- First gear of a small servo: it takes the motor's torque to a 20-tooth steel wheel at 2.5:1.
- Heights count from the motor's mounting face, in mm.
- Motor shaft: Ø1.2, ending at 2.6. Its last 1.4 has a flat 0.5 from the axis. No axial press force may reach the motor.
- Mating wheel: module 0.3, 20° pressure angle, no profile shift, face from 1.2 to 2.4, centre distance 4.305.
- The motor's boss ends at 0.6, and another wheel passes over at 3.0.
- Motor and pinion enter the case together, through a Ø3.53 hole.
- Stall torque 8.2 mN·m; up to 40,000 rpm; greased.
- 5,000 a year.

The ratio fixes 8 teeth, and the 4.305 mm centre distance asks for a profile shift of 0.35. The shift also reduces undercut on so few teeth. The tip diameter is 3.21 mm, which passes the 3.53 mm hole with 0.16 mm a side.

The load is light: 8.2 / 1.2 = 6.8 N at the pitch circle. Free-cutting brass C360 carries that and needs no hardening. The blank is turned from bar, broached for the shaft and hobbed on that hole, so the teeth run true to it.

The bore follows the flatted shaft with 0.02 mm of play. The pinion slides on by hand and is bonded, while the flat carries the torque. Between bore and tooth root 0.32 mm of metal remains, a poor place for a press fit.

The length is 1.5 mm, 0.1 mm more than the flat, and covers the wheel's 1.2 mm face. A countersink at the entry guides the shaft in and takes up that 0.1 mm of round shaft.

The model, in build123d:

```python
"""Motor pinion, upside down: z = 0 is its outer end, at height 2.6, and +Z points to the motor. The shaft enters from +Z."""

from math import acos, cos, degrees, pi, radians, sin, tan
from typing import NamedTuple
from build123d import *

MOTOR_SHAFT_D = 1.2
SHAFT_FLAT = 0.1
BOND_PLAY = 0.02


class Gear(NamedTuple):
    module: float
    teeth: int
    shift: float = 0

    @property
    def tip(self):
        return self.module * (self.teeth + 2 + 2 * self.shift)

    @property
    def root(self):
        return self.module * (self.teeth - 2.5 + 2 * self.shift)


MOTOR_PINION = Gear(0.3, 8, 0.35)
PRESSURE_ANGLE, BACKLASH = 20, 0.015  # the backlash comes off each gear's teeth
MOTOR_PINION_L = 1.5
PIN_LEAD = 0.1


def polar(radius, angle, about=(0, 0)):
    return (about[0] + radius * cos(radians(angle)), about[1] + radius * sin(radians(angle)))


def teeth(gear, tip=None):
    """Involute teeth, one of them on +X, cut off at the diameter tip."""
    pitch_r, root_r, tip_r = gear.module * gear.teeth / 2, gear.root / 2, (tip or gear.tip) / 2
    pressure = radians(PRESSURE_ANGLE)
    base_r = pitch_r * cos(pressure)
    thickness = gear.module * (pi / 2 + 2 * gear.shift * tan(pressure)) - BACKLASH

    def half_angle(r):
        roll = acos(min(base_r / r, 1))
        return degrees(thickness / (2 * pitch_r) + tan(pressure) - pressure - tan(roll) + roll)

    foot_r = max(root_r, base_r)
    with BuildSketch(mode=Mode.PRIVATE) as tooth:
        with BuildLine():
            for side in (-1, 1):
                flank = [polar(r, side * half_angle(r)) for r in (foot_r, (foot_r + tip_r) / 2, tip_r)]
                ThreePointArc(*flank)
                Line((0, 0), flank[0])
            CenterArc((0, 0), tip_r, -half_angle(tip_r), 2 * half_angle(tip_r))
        make_face()
    with BuildSketch(mode=Mode.PRIVATE) as sketch:
        Circle(root_r)
        with PolarLocations(0, gear.teeth):
            add(tooth.sketch)
    return sketch.sketch


def flatted_outline(play=0):
    """The end of the motor's shaft, with its flat toward +X."""
    with BuildSketch(mode=Mode.PRIVATE) as sketch:
        Circle((MOTOR_SHAFT_D + play) / 2)
        with Locations((-SHAFT_FLAT, 0)):
            Rectangle(MOTOR_SHAFT_D + play, 2 * MOTOR_SHAFT_D, mode=Mode.INTERSECT)
    return sketch.sketch


with BuildPart() as pinion:
    extrude(teeth(MOTOR_PINION), MOTOR_PINION_L)
    extrude(flatted_outline(BOND_PLAY), MOTOR_PINION_L, mode=Mode.SUBTRACT)
    with Locations((0, 0, MOTOR_PINION_L)):
        CounterSinkHole(MOTOR_SHAFT_D / 2 - SHAFT_FLAT, MOTOR_SHAFT_D / 2 + PIN_LEAD, counter_sink_angle=90)

result = pinion.part
```
